Heights are from this gear's lowest face, on its axis; mm. The gear passes the drive to the output wheel of a hobby servo and carries the highest tooth load of any pinion there.

- It runs on a fixed Ø1.5 pin and rests on another gear at height 0. A wheel also turns below, its top at −0.5.
- Driven by: acetal pinion, 10 teeth, module 0.45, 25°, shift +0.3, 9.45 away toward −y, heights 4.0 to 7.3.
- Drives: acetal wheel, 27 teeth, module 0.6, 25°, shift −0.25, 11.1 away toward +y, heights −0.4 to 4.2. It can lift 0.1. Above it stands a Ø6.8 collar.
- Backlash 0.02 in each mesh.
- The pin's upper socket is a Ø3.6 boss reaching down to 6.55.
- 0.13 N·m at stall, 180 rpm.
- Make 200,000 a year.

The output pinion is the critical feature: at stall it pushes with up to 0.13 / 0.003 = 43 N. I therefore mould the gear in PA6-GF30, the strongest of the gear plastics here, which also differs from its acetal neighbours.

The centres give a 10-tooth pinion and a 32-tooth wheel. The pinion points down and is 4.5 mm long, so the wheel above it clears the output wheel by 0.3 mm, or 0.2 mm when that lifts. At 15 mm across, the wheel passes the collar by 0.2 mm.

The socket boss reaches below the wheel's top, so the hub has a 4.4 mm cup. The 1.53 mm bore ends at 6.4, leaving 0.15 mm of float and a long bearing on the pin.

A shallow ring-shaped recess leaves a 1.8 mm web and avoids one thick lump of plastic. Three gates sit in dimples on top of the hub, clear of cup and teeth.

The model, in CadQuery:

```python
"""Third gear. On top of the first gear, with its pinion pointing down; the cover's pin socket reaches into the cup in its hub"""

import math
import cadquery as cq

BOSS_DRAFT = 5
DISH_DRAFT = 30
ROOT_R = 0.3  # inside corners of the mouldings
RUNNING_PLAY = 0.03  # of the gears on their pins
# stages: module, pinion, wheel, angle, shift, backlash
STAGE_3 = (0.45, 10, 32, 25, 0.3, 0.02)
STAGE_4 = (0.6, 10, 27, 25, 0.25, 0.02)
TIP_RELIEF = 0.1  # modules off the tips of the pinions
PIN_D = 1.5
PIN_LEAD_IN = 0.15
GEAR_3_PINION_H = 4.5
GEAR_3_FACE = 2.8
GEAR_3_BORE_L = 6.4
GEAR_3_HUB_D, GEAR_3_CUP_D, GEAR_3_RIM_D, GEAR_3_WEB = 7.8, 4.4, 10.6, 1.8
GATES = 3
DIMPLE_D = 1.2
DIMPLE = 0.2
GEAR_3_GATE_R = 3


def lean(height, draft):
    """How far a drafted wall moves in over that height."""
    return height * math.tan(math.radians(draft))


def polar(radius, angle):
    return radius * math.cos(angle), radius * math.sin(angle)


def gear_outline(module, teeth, angle, shift, backlash, first_tooth, relief=0):
    """Involute teeth with round roots; one tooth points along first_tooth."""
    alpha = math.radians(angle)
    pitch_r = module * teeth / 2
    base_r = pitch_r * math.cos(alpha)
    tip_r = pitch_r + module * (1 + shift - relief)
    root_r = pitch_r - module * (1.25 - shift)
    foot_r = root_r + 0.25 * module
    start_r = max(foot_r, base_r)
    thickness = math.pi / 2 + 2 * shift * math.tan(alpha) - backlash / module / 2

    def half_angle(r):
        roll = math.acos(min(base_r / r, 1))
        return thickness / teeth + math.tan(alpha) - alpha - math.tan(roll) + roll

    radii = [start_r + (tip_r - start_r) * (k / 3) ** 1.3 for k in range(4)]
    step = 2 * math.pi / teeth
    first = math.radians(first_tooth)
    outline = cq.Workplane("XY").moveTo(*polar(start_r, first - half_angle(start_r)))
    for n in range(teeth):
        middle = first + n * step
        rising = [polar(r, middle - half_angle(r)) for r in radii]
        falling = [polar(r, middle + half_angle(r)) for r in reversed(radii)]
        outline = (
            outline.spline(rising[1:], includeCurrent=True)
            .lineTo(*falling[0])
            .spline(falling[1:], includeCurrent=True)
            .threePointArc(polar(root_r, middle + step / 2), polar(start_r, middle + step - half_angle(start_r)))
        )
    return outline.close()


def pinion_outline(stage, toward):
    """The pinion of a stage, with a tooth toward its wheel."""
    module, pinion, _, angle, shift, backlash = stage
    return gear_outline(module, pinion, angle, shift, backlash, toward, TIP_RELIEF)


def wheel_outline(stage, toward):
    """The wheel of a stage, with a gap toward its pinion."""
    module, _, wheel, angle, shift, backlash = stage
    return gear_outline(module, wheel, angle, -shift, backlash, toward + 180 / wheel)


def peg(d, z0, z1, draft, places=((0, 0),)):
    """Drafted round bosses or holes: d across at z0, narrowing toward z1."""
    height = abs(z1 - z0)
    cone = cq.Solid.makeCone(d / 2, d / 2 - lean(height, draft), height, dir=cq.Vector(0, 0, z1 - z0))
    return cq.Workplane("XY", origin=(0, 0, z0)).pushPoints(places).eachpoint(lambda loc: cone.moved(loc), True)


def gate_places(radius):
    return [polar(radius, math.radians(-90 + 360 * n / GATES)) for n in range(GATES)]


web_top, top = GEAR_3_PINION_H + GEAR_3_WEB, GEAR_3_PINION_H + GEAR_3_FACE
bore_d = PIN_D + RUNNING_PLAY

pinion = pinion_outline(STAGE_4, 90).extrude(GEAR_3_PINION_H)
wheel = wheel_outline(STAGE_3, -90).extrude(GEAR_3_FACE).translate((0, 0, GEAR_3_PINION_H))

# the round recess between rim and hub
recess = (
    peg(GEAR_3_RIM_D, top, web_top, BOSS_DRAFT)
    .cut(peg(GEAR_3_HUB_D, web_top, top, BOSS_DRAFT))
    .faces("<Z")
    .edges()
    .fillet(ROOT_R)
)

cup = peg(GEAR_3_CUP_D, top, GEAR_3_BORE_L, BOSS_DRAFT)
bore = cq.Workplane("XY").circle(bore_d / 2).extrude(GEAR_3_BORE_L)
lead_in = peg(bore_d + 2 * PIN_LEAD_IN, 0, 2 * PIN_LEAD_IN, 45)
gate_dimples = peg(DIMPLE_D, top, top - DIMPLE, DISH_DRAFT, gate_places(GEAR_3_GATE_R))

result = pinion.union(wheel).cut(recess).cut(cup).cut(bore).cut(lead_in).cut(gate_dimples)
```
